- One of two brackets that hang a cord sheave under the palm of a prosthetic hand, one on each side of it. The same piece should serve on both sides.
- Datum: the sheave's axle, seen from the side; depths are from the palm's underside.
- Sheave: 3.2 mm thick, on a pressed 4 mm axle, 8.5 mm deep.
- Cord's end: on a pressed 3 mm pin, 18.8 mm deep, straight below the axle.
- Two M3 screws, whose 5.7 mm heads lie under the bracket, go up through it and the palm 4.3 mm ahead of the axle, 5.05 and 11.85 mm out from the bracket's face beside the sheave.
- On one side a finger's lock nut, 5.8 mm over its corners, comes as near as 9.6 mm ahead of the axle, 16.6 mm deep.
- Loads, all rearward, on the worse bracket: 130 N at the axle, 170 N at the cord's pin.
- 60 a year.

An L is what this asks for, and stock 25 × 15 × 2 mm angle already is one. A 15 mm length is sawn off, drilled and reamed in a jig, and anodised; no bending tool is needed.

The long leg hangs down beside the sheave. At the palm it is bent by 130 × 8.5 + 170 × 18.8 = 4300 N mm. With a section modulus of 2 × 15² / 6 = 75 mm³ that makes 57 MPa, well within 6063-T6.

A square-cut leg would reach 7.5 mm ahead of the axle, and the nut's corner comes back to 6.7 mm. So the ends are sawn on a slant of 8°, which narrows the leg to 8 mm at its tip and clears the nut by about 1.5 mm.

Both ends have the same slant, and the short leg has a second pair of screw holes 4.3 mm behind the axle. The piece can thus be turned round for the other side.

CAD program (build123d, mm):

```python
"""Sheave angle, drawn upside down: z = 0 is the palm's underside, and z grows downward from there. Its short leg is held against the palm by a knuckle's two screws; the second pair of holes lets one piece serve either side."""

from build123d import *

UP = (Align.CENTER, Align.CENTER, Align.MIN)
GAP = 0.2  # side play between pieces that move on each other
STOUT_PRESS = 2.97
AXLE_PRESS = 3.97
M3_CLOSE = 3.1
FINGER_PITCH, FINGER_CENTRE = 20.5, -8.5
KNUCKLE_X = (94, 101, 101, 110)
KNUCKLE_SCREWS = [(-11.2, -3.4), (-11.2, 3.4)]
PALM_Z = 28
CORD_Z = 26
FRONT_PITCH_R = 6.5
FRONT_SHEAVE_T = 3.2
FRONT_SHEAVE = Vector(85.5, FINGER_CENTRE, CORD_Z - FRONT_PITCH_R)
DEAD_END_Z = 9.2
ANGLE_LEGS, ANGLE_T, ANGLE_L, ANGLE_TAPER = (15, 25), 2, 15, 8  # stock angle either side of the front sheave
SHEAVE_GAP = FRONT_SHEAVE_T + 2 * GAP


def circles(holes):
    with BuildSketch() as sketch:
        for x, y, diameter in holes:
            with Locations((x, y)):
                Circle(diameter / 2)
    return sketch.sketch


ANGLE_PINS = [(PALM_Z - FRONT_SHEAVE.Z, AXLE_PRESS), (PALM_Z - DEAD_END_Z, STOUT_PRESS)]
ANGLE_HOLES = [(side * (KNUCKLE_X[1] + dx - FRONT_SHEAVE.X), (FINGER_PITCH - SHEAVE_GAP) / 2 + dy) for side in (-1, 1) for dx, dy in KNUCKLE_SCREWS]

with BuildPart() as angle:
    with BuildSketch(Plane.YZ):
        Rectangle(ANGLE_LEGS[0], ANGLE_T, align=(Align.MIN, Align.MIN))
        Rectangle(ANGLE_T, ANGLE_LEGS[1], align=(Align.MIN, Align.MIN))
    extrude(amount=ANGLE_L / 2, both=True)
    with BuildSketch(Plane.XZ):  # sawn on the slant, to clear the finger's lock nut
        Trapezoid(ANGLE_L, ANGLE_LEGS[1], 90 - ANGLE_TAPER, align=(Align.CENTER, Align.MIN))
    extrude(amount=-ANGLE_LEGS[0], mode=Mode.INTERSECT)
    with Locations(*ANGLE_HOLES):
        Cylinder(M3_CLOSE / 2, ANGLE_T, align=UP, mode=Mode.SUBTRACT)
    extrude(Plane.XZ * circles([(0, *pin) for pin in ANGLE_PINS]), amount=-ANGLE_T, mode=Mode.SUBTRACT)

result = angle.part
```
